The upper half of a hand-launched flying wing's body closes the lower half at a level seam and carries the wings, in dry, rough field use; 300 are needed a year. With x from the centreline, y aft and z up in mm, the seam is at z = 31 and the sides at x = ±69; six M3 screws come from below at (±40, 31), (±59.5, 104) and (±22, 322), each pulling up to 9 N. It takes a 10 mm wing tube across at y = 247, z = 40, wing sockets 36 x 10 and 15 deep at y = 136, z = 38.4, a battery lid 106 x 38.5 at y = 65, a camera lid 108 x 72 hinged at y = 169 over a holder 104.4 x 64.4 at y = 205, a fin keel 4 x 40 at y = 280 and a motor duct 23 wide from y = 315, and it must lift off past a port 15 x 30 at (-36.5, 106) and a plug 8.3 x 16.5 at (41, 107). Two pegs on the lower half, 7 mm across and 5 high at (±42, 316), locate it, and it closes over two servos in frames up to z = 42.5, which reach from x = ±23.6 out through the sides between y = 255 and 312.

The deck must be light, survive knocks and hold many fittings, so it is one steam moulding in EPP bead foam of 45 g/l. Every bay opens down to the seam or up through the top, with at least 1.5 degrees of draft, so a plain two-part tool releases it.

Screws would tear out of bare foam. The deck is therefore moulded round six anchors, each with a 10 x 20 mm flange that has 5 mm of foam beneath it. A pull of 9 N on the flange's 142 mm² is 0.06 MPa, against about 0.25 at which the foam crushes.

The wing tube lies in a round-topped groove that opens downward. The holes for port and plug clear them by 1 mm a side and widen downward into the bay at 10 degrees, so that the deck finds its way over them. Only the front of the port's hole differs. The port reaches forward to y = 91, but the bay under its hole begins at y = 93 at the seam and 93.7 near its roof, and a hole that ended at the bay's roof would leave foam there to catch the port by 2 to 2.7 mm. The front of the hole therefore runs on down to the seam over its full width, from y = 90 at the deck's face to y = 89.2. It widens at 1.5 degrees, which leaves 4.2 mm of foam behind the battery bay; at 10 degrees it would break into that bay. The battery lid drops into a tapered opening with a finger notch before and behind it. The sloping rear deck has a 3 mm dimple under each tab of the camera lid, where a fingertip can hook in.

The model, in CadQuery:

```python
"""Pod deck."""

import math
import cadquery as cq

LEFT, RIGHT = 1, -1
SIDES = (LEFT, RIGHT)
DRAFT, BUTT_DRAFT = 1.5, 1  # pockets; faces where pod, wing and winglet butt
GLUE = 0.1
POD_HALF, SEAM_Z, ABOVE_DECK = 69, 31, 66
NOSE = [(69, 66), (67.5, 50), (61.5, 34), (50, 21.5), (30, 11), (0, 6)]
TAIL_FACE, TAIL_END = 51, [(31, 346), (0, 351)]
DECK = [(3, 44), (9, 50), (18, 53.5), (30, 56), (48, 58.5), (85, 61.5), (120, 63), (140, 62.9), (158, 61.5)]
DECK_SLOPE, DECK_BLEND = 6.5, 1.5
PEGS, PEG_D, PEG_H = [(42, 316), (-42, 316)], 7, 5
NOSE_SCREW = (40, 31)
FRONT_SCREW = (59.5, 104)
REAR_SCREW = (22, 322)
ANCHOR_FLANGE = (10, 20, 1.5)
ANCHOR_D = 8
ANCHOR_DEEP = 5
ANCHOR_PROUD = 2
FLANGE_R = 3
BLOCK = (10, 16)
BLOCK_R = 2
BLOCK_PLAY = 0.5
ROOT_X = POD_HALF
TIP_X = 496
HINGE_ROOT, HINGE_TIP = cq.Vector(ROOT_X, 292, 38), cq.Vector(TIP_X, 506.5, 43.3)
BLACK_R = 4.5
SERVO_S = -24
SERVO_LONG = 23
SERVO_HIGH = 24
SERVO_REAR = 5.5
SERVO_HOLES = 28
FRAME_IN, FRAME_TOP_Z, FRAME_SCREW, EAR_T, EAR_REACH = -14, 42.5, (-10, 17), 4, 6
JOINER_Y = 247
JOINER_Z = 40
SLEEVE_D = 10
LOCK_Y = 136
LOCK_Z = 38.4
LOCK_WIDE = 36
LOCK_HIGH = 10
SOCKET_LONG = 15
KEEL_Y, KEEL_LONG, KEEL_WIDE, KEEL_DEEP = 280, 40, 4, 4
MOUNT_FRONT = 315
FIREWALL_Y = 354
FIREWALL_RIM = 3
MOUNT_WIDE = (23, 28)
BATTERY_Y = 65
BATTERY_BAY = (116, 40)
THROAT = 78
LEAD_WAY = (38, 89, 24, 18)
LID = (106, 38.5)
LID_Z = 50.5
LID_LEDGE = 1.5
FINGER = (18, 11)
FINGER_Z = 48
LID_MAGNET = (2, 10, 4)  # glued in with the hatch in place, so that each pair meets
HATCH_Y = 169
HATCH_TAB_X = 33
HATCH_TAB_R = 4
HATCH_HINGE_X, KNUCKLE_LONG, KNUCKLE_D, LEAF_LONG, LEAF_T, KNUCKLE_AHEAD = 35, 17, 2.6, 11.5, 1.1, 1.5
MAGNET_D, MAGNET_T, MAGNET_AT = 6, 2, 76
DIMPLE_AT = 86
DIMPLE = (16, 9, 3)
CAMERA_Y = 205
CAMERA_OPENING = (106.6, 66.4)
TRIGGER_WAY_X, TRIGGER_WAY = -3, 34
CRADLE_R = 6
PORT_AT, PORT_PLATE, PORT_R, PORT_Z = (-36.5, 106), (15, 30, 1.5), 5, 61.3
ARM_AT = (41, 107)
ARM = (8.3, 16.5)
ARM_R = 3
AVIONICS_Y = 128
AVIONICS_BAY = (100, 70)
AVIONICS_ROOF_Z = 56
DECK_GAP, DECK_LEAD_IN = 1, 10  # round port plate and arming plug at the deck's face; degrees by which their holes widen downward
CHANNEL = [(40, 158), (50, 153), (64, 163), (64, 250), (56.5, 250), (56.5, 171), (40, 162)]
CHANNEL_Z = (22, 40)
NOSE_BAY = [(18, 12.5), (26, 16), (26, 40), (-15, 40), (-15, 49), (-40, 49), (-40, 96), (-50, 96), (-57, 89), (-57, 40), (-26, 40), (-26, 16), (-18, 12.5)]
NOSE_ROOF_Z = 45
TUNNEL_Z = 37
SWEEP = math.atan2(HINGE_TIP.y - HINGE_ROOT.y, HINGE_TIP.x - HINGE_ROOT.x)
SERVO_SCREWS_T = [SERVO_REAR - SERVO_LONG / 2 + k * SERVO_HOLES / 2 for k in (1, -1)]


def tan(degrees):
    return math.tan(math.radians(degrees))


def deck_z(y):
    """Height of the flat, sloping rear deck."""
    return DECK[-1][1] - (y - DECK[-1][0]) * tan(DECK_SLOPE)


ALONG = (HINGE_TIP - HINGE_ROOT).normalized()
AFT = cq.Vector(-math.sin(SWEEP), math.cos(SWEEP), 0)
HINGE = cq.Plane(origin=HINGE_ROOT, xDir=ALONG, normal=ALONG.cross(AFT))
REAR_DECK = cq.Plane(origin=(0, HATCH_Y, deck_z(HATCH_Y)), xDir=(1, 0, 0), normal=(0, tan(DECK_SLOPE), 1))
KNUCKLE = REAR_DECK.toWorldCoords((0, -KNUCKLE_AHEAD, KNUCKLE_D / 2))


def in_plan(s, t):
    point = HINGE.toWorldCoords((s, t, 0))
    return point.x, point.y


def both_sides(half):
    return [*half, *((-x, y) for x, y in reversed(half) if x)]


def rect(wide, long, radius=0):
    plan = cq.Sketch().rect(wide, long)
    return plan.vertices().fillet(radius) if radius else plan


def disc(across):
    return cq.Sketch().circle(across / 2)


def drafted(plan, x, y, z_from, z_to, angle=DRAFT):
    """A pocket that has the symmetric plan's size at z_from and narrows toward z_to."""
    plane = cq.Plane(origin=(x, y, z_from), xDir=(1, 0, 0), normal=(0, 0, z_to - z_from))
    return cq.Workplane(plane).placeSketch(plan).extrude(abs(z_to - z_from), taper=angle)


def outline(points, radius, inset, z):
    """The counter-clockwise polygon with rounded corners, drawn in by the inset, at height z."""
    points = [cq.Vector(x, y, z) for x, y in points]
    corners, arcs = [], []
    for before, point, after in zip(points[-1:] + points[:-1], points, points[1:] + points[:1]):
        u, v = (point - before).normalized(), (after - point).normalized()
        turn = math.atan2(u.cross(v).z, u.dot(v))
        corner = point + (v - u) * (inset / math.sin(turn))
        r = radius - math.copysign(inset, turn)
        reach = r * math.tan(abs(turn) / 2)
        middle = corner + (v - u).normalized() * (r / math.cos(turn / 2) - r)
        corners.append(corner)
        arcs.append((corner - u * reach, middle, corner + v * reach))
    if not radius:
        return cq.Wire.makePolygon(corners, close=True)
    edges = []
    for arc, following in zip(arcs, arcs[1:] + arcs[:1]):
        edges += [cq.Edge.makeThreePointArc(*arc), cq.Edge.makeLine(arc[2], following[0])]
    return cq.Wire.assembleEdges(edges)


def drafted_shape(points, z_from, z_to, radius=0):
    """A pocket with a polygon for its plan at z_from, which narrows toward z_to."""
    inset = abs(z_to - z_from) * tan(DRAFT)
    wires = [outline(points, radius, 0, z_from), outline(points, radius, inset, z_to)]
    return cq.Workplane(obj=cq.Solid.makeLoft(wires, True))


def paired(*solids):
    return [*solids, *(solid.mirror("YZ") for solid in solids)]


def tube_groove(origin, across, long, deep):
    """A round-topped groove that opens downward: along x from the origin, round a tube on that axis."""
    r = (across + GLUE) / 2
    x, z = r * math.cos(math.radians(DRAFT)), r * math.sin(math.radians(DRAFT))
    return (
        cq.Workplane("YZ", origin=origin)
        .moveTo(x, z)
        .threePointArc((0, r), (-x, z))
        .lineTo(-x - deep * tan(DRAFT), z - deep)
        .lineTo(x + deep * tan(DRAFT), z - deep)
        .close()
        .extrude(long)
    )


def waterline(z, side=0, nose=0, tail=0):
    """The pod's outline at height z, drawn in at its sides, nose and tail."""
    narrow = 1 - side / POD_HALF
    front = [(x * narrow, y + nose * (0.5 + 0.5 * (NOSE[0][1] - y) / (NOSE[0][1] - NOSE[-1][1]))) for x, y in NOSE]
    rear = [(x * narrow, y - tail * (0.6 + 0.4 * (1 - x / POD_HALF))) for x, y in [in_plan(0, 0), in_plan(0, TAIL_FACE), *TAIL_END]]
    return (
        cq.Workplane("XY", origin=(0, 0, z))
        .spline(both_sides(front), tangents=[(0, -1), (0, 1)], scale=False)
        .lineTo(-rear[0][0], rear[0][1])
        .lineTo(-rear[1][0], rear[1][1])
        .spline(both_sides(rear[1:])[::-1])
        .lineTo(*rear[0])
        .close()
        .val()
    )


def deck_profile():
    """All that lies under the deck line."""
    end = FIREWALL_Y + 5
    return (
        cq.Workplane("YZ")
        .spline(DECK)
        .lineTo(end, deck_z(end))
        .lineTo(end, 0)
        .lineTo(DECK[0][0], 0)
        .close()
        .extrude(POD_HALF + 10, both=True)
    )


def mount_notch(z_far):
    """The tail's notch for the motor mount, which widens from the seam toward z_far."""
    flare = (MOUNT_WIDE[1] - MOUNT_WIDE[0]) / (FIREWALL_Y - FIREWALL_RIM - MOUNT_FRONT)
    out = abs(z_far - SEAM_Z) * tan(DRAFT) + GLUE / 2
    half = MOUNT_WIDE[0] / 2 + out
    plan = both_sides([(half, MOUNT_FRONT - out), (half + 25 * flare, MOUNT_FRONT + 50)])
    return drafted_shape(plan, z_far, SEAM_Z + (SEAM_Z - z_far) / 20)


def finger_notch(y):
    return (
        cq.Workplane("XY", origin=(0, y, FINGER_Z))
        .ellipse(FINGER[0] / 2, FINGER[1] / 2)
        .workplane(offset=ABOVE_DECK - FINGER_Z)
        .ellipse(FINGER[0] / 2 + 0.5, FINGER[1] / 2 + 0.5)
        .loft()
    )


def deck_body():
    """The pod's upper moulding with what is sunk into it from above."""
    lean = (ABOVE_DECK - SEAM_Z) * tan(BUTT_DRAFT)
    # The wall that the payload hatch's fixed leaves lie on
    wall = KNUCKLE - cq.Vector(0, 1, tan(DRAFT)).normalized() * (LEAF_T / 2)
    leaf_y = wall.y + (wall.z - ABOVE_DECK) * tan(DRAFT)
    pod = cq.Solid.makeLoft([waterline(SEAM_Z), waterline(ABOVE_DECK, lean * 1.1, lean * 2, lean * 1.5)], True)
    body = (
        cq.Workplane(obj=pod)
        .intersect(deck_profile())
        .faces()
        .filter(lambda face: abs(face.normalAt().z) < 0.1)
        .edges()
        .filter(lambda edge: edge.BoundingBox().zmin > SEAM_Z + 1)
        .fillet(DECK_BLEND)
        .cut(mount_notch(55))
        .cut(drafted(rect(LID[0] + 0.8, LID[1] + 0.8, 2), 0, BATTERY_Y, ABOVE_DECK, LID_Z))
        .cut(finger_notch(BATTERY_Y - LID[1] / 2))
        .cut(finger_notch(BATTERY_Y + LID[1] / 2))
        .cut(drafted(rect(KEEL_WIDE + 0.9, KEEL_LONG + 0.9, 1), 0, KEEL_Y, 55, deck_z(KEEL_Y) - KEEL_DEEP))
    )
    for k in SIDES:
        leaf = drafted(rect(KNUCKLE_LONG + 2, 10), k * HATCH_HINGE_X, leaf_y + 5, ABOVE_DECK, KNUCKLE.z - LEAF_LONG - 1)
        magnet = drafted(disc(MAGNET_D + 1), k * HATCH_TAB_X, MAGNET_AT, 1, -MAGNET_T, DRAFT + DECK_SLOPE)
        dimple = drafted(rect(*DIMPLE[:2], HATCH_TAB_R), k * HATCH_TAB_X, DIMPLE_AT, 1, -DIMPLE[2], 25)
        body = body.cut(leaf)
        for pocket in (magnet, dimple):
            body = body.cut(cq.Workplane(obj=pocket.val().moved(cq.Location(REAR_DECK))))
    return body


def deck_hole(at, size, radius, z_to=AVIONICS_ROOF_Z - 1, angle=DECK_LEAD_IN):
    """Clears the port or the plug at the deck's face, and widens downward from there."""
    wide, long, r = size[0] + 2 * DECK_GAP, size[1] + 2 * DECK_GAP, radius + DECK_GAP
    face_z = PORT_Z + PORT_PLATE[2]
    spread = (face_z - z_to) * tan(angle)
    above = drafted(rect(wide, long, r), *at, face_z, ABOVE_DECK, angle)
    below = drafted(rect(wide + 2 * spread, long + 2 * spread, r + spread), *at, z_to, face_z, angle)
    return above.union(below)


def servo_ear():
    """Room for the servo frame's ear, which reaches forward from its screw to the frame."""
    play = BLOCK_PLAY + 0.3
    plan = rect(BLOCK[0] + play, BLOCK[1] + EAR_REACH + play, BLOCK_R)
    return (
        drafted(plan, 0, -EAR_REACH / 2, SEAM_Z - 1, SEAM_Z + EAR_T + 3)
        .rotate((0, 0, 0), (0, 0, 1), math.degrees(SWEEP))
        .translate((*in_plan(*FRAME_SCREW), 0))
    )


def deck_rooms():
    """The bays, channels and seats that open downward in the upper moulding"""
    low = SEAM_Z - 1
    servo_end, servo_front = SERVO_S - SERVO_HIGH - 7, SERVO_SCREWS_T[1] - 4
    rear = SERVO_SCREWS_T[0] + 4
    servo = [in_plan(*p) for p in [(6, BLACK_R + 0.5), (FRAME_IN + 3.5, BLACK_R + 0.5), (FRAME_IN - 6, rear), (servo_end, rear)]]
    servo += [(servo[-1][0], JOINER_Y), (in_plan(SERVO_S + 4, servo_front)[0], JOINER_Y)]
    servo += [in_plan(*p) for p in [(SERVO_S + 4, servo_front), (FRAME_IN + 4.5, -BLACK_R - 0.5), (6, -BLACK_R - 0.5)]]
    return [
        drafted(rect(*BATTERY_BAY, 3), 0, BATTERY_Y, low, LID_Z - 3),
        drafted(rect(THROAT, BATTERY_BAY[1], 3), 0, BATTERY_Y, low, LID_Z),
        drafted(rect(LID[0] - 0.4, LID[1] - 2 * LID_LEDGE + 0.3, 0.5), 0, BATTERY_Y, LID_Z - 4, LID_Z + 1),
        drafted(rect(*AVIONICS_BAY, 4), 0, AVIONICS_Y, low, AVIONICS_ROOF_Z),
        drafted(rect(*CAMERA_OPENING, CRADLE_R), 0, CAMERA_Y, low, ABOVE_DECK),
        drafted_shape(NOSE_BAY, low, NOSE_ROOF_Z, 2),
        drafted(rect(*LEAD_WAY[2:], 2), *LEAD_WAY[:2], low, LID_Z - 3),
        drafted(rect(TRIGGER_WAY, 16), TRIGGER_WAY_X, 168, low, LID_Z - 3),
        drafted(rect(TRIGGER_WAY, 10), TRIGGER_WAY_X, 174.5, low, ABOVE_DECK),
        # The port reaches forward of the avionics bay, so the front of its hole runs down to the seam; the rest widens into the bay
        deck_hole((PORT_AT[0], PORT_AT[1] + 3), (PORT_PLATE[0], PORT_PLATE[1] - 6), PORT_R),
        deck_hole((PORT_AT[0], PORT_AT[1] - 6), (PORT_PLATE[0], PORT_PLATE[1] - 12), PORT_R, low, DRAFT),
        deck_hole(ARM_AT, ARM, ARM_R),
        drafted(rect(20, 60), 0, 290, low, TUNNEL_Z),
        tube_groove((-POD_HALF - 2, JOINER_Y, JOINER_Z), SLEEVE_D, 2 * POD_HALF + 4, JOINER_Z - low + 0.5),
        *(drafted(disc(PEG_D + 0.5), *p, low, SEAM_Z + PEG_H + 0.5, 5) for p in PEGS),
        *paired(
            drafted_shape(servo, low, FRAME_TOP_Z),
            servo_ear(),
            drafted_shape(CHANNEL, low, CHANNEL_Z[1], 1.5),
            drafted(rect(20, LOCK_WIDE + 0.9), POD_HALF - SOCKET_LONG + 9.5, LOCK_Y, low, LOCK_Z + LOCK_HIGH / 2),
            drafted(rect(5, LID_MAGNET[1] + 0.7), LID[0] / 2 + LID_MAGNET[0] - 2.3, BATTERY_Y, LID_Z - 4, LID_Z + LID_MAGNET[2]),
        ),
    ]


def anchor_body():
    """z = 0 is the boss's end."""
    flange = (
        cq.Workplane("XY", origin=(0, 0, ANCHOR_PROUD + ANCHOR_DEEP))
        .placeSketch(rect(*ANCHOR_FLANGE[:2], FLANGE_R))
        .extrude(ANCHOR_FLANGE[2])
    )
    return (
        cq.Workplane("XY")
        .circle(ANCHOR_D / 2)
        .extrude(ANCHOR_PROUD + ANCHOR_DEEP)
        .faces("<Z")
        .edges()
        .chamfer(0.5)
        .union(flange)
    )


part = deck_body()
for room in deck_rooms():
    part = part.cut(room)

# On the anchors' ends, under the seam: the nose pair, the front pair, the rear pair.
anchor = anchor_body()
for (x, y), turn in ((NOSE_SCREW, 90), (FRONT_SCREW, 0), (REAR_SCREW, 0)):
    for k in SIDES:
        part = part.cut(anchor.rotate((0, 0, 0), (0, 0, 1), k * turn).translate((k * x, y, SEAM_Z - ANCHOR_PROUD)))

result = part
```
